Several keyed shafts in a robot arm carry a pulley, a pinion or a reducer's input on a slip fit. Something must keep each of these hubs from creeping off the shaft's end.

- Shafts of 14 and 16 mm, each with an M5 thread in its end
- Hub keyways are 2.3 mm deep above the bore
- The smallest hub is 22 mm across
- Every hub stands 0.5 mm beyond the end of its shaft
- Belts and straight-toothed gears give no steady end thrust, and the reducer's input less than 200 N; the keys carry the torque
- Up to 6000 rpm, enclosed, some places greasy
- One part for all five places in the arm: 2,000 a year

Because each hub stands 0.5 mm proud, a plain disc under the end screw presses on the hub and not on the shaft. No shoulder or recess is needed, and one size can serve both shafts.

The disc is 22 mm across, the same as the smallest hub, so it does not overhang. On the 16 mm shaft the keyway reaches 8 + 2.3 = 10.3 mm from the centre. The disc's 11 mm radius still covers it and keeps the key in. The hole is 5.5 mm for the M5 screw.

The screw must not be tightened as far as an M5 usually is. At 5 N m it pulls with about 5 kN, but between a 9.5 mm button head and the 16 mm bore the disc gives way at about 2 kN and would dish onto the shaft. Tighten it to 1 N m, with thread locker: that gives about 1 kN, five times the end thrust, and the locker keeps the screw from working loose.

It is laser-cut from 1.5 mm S235 sheet, tumbled to take off the burr and zinc-plated. It is round and centred on its screw, which suits 6000 rpm.

The model, in FreeCAD:

```python
"""End washer."""

import FreeCAD as App
import Part
from FreeCAD import Vector

CLEARANCE = {3: 3.4, 4: 4.5, 5: 5.5, 6: 6.6, 8: 9, 12: 14}
END_WASHER = (22, 1.5)


def make_end_washer():
    d, t = END_WASHER
    washer = Part.makeCylinder(d / 2, t)
    hole = Part.makeCylinder(CLEARANCE[5] / 2, t + 2, Vector(0, 0, -1))
    return washer.cut(hole)


result = make_end_washer()
Part.show(result)
```
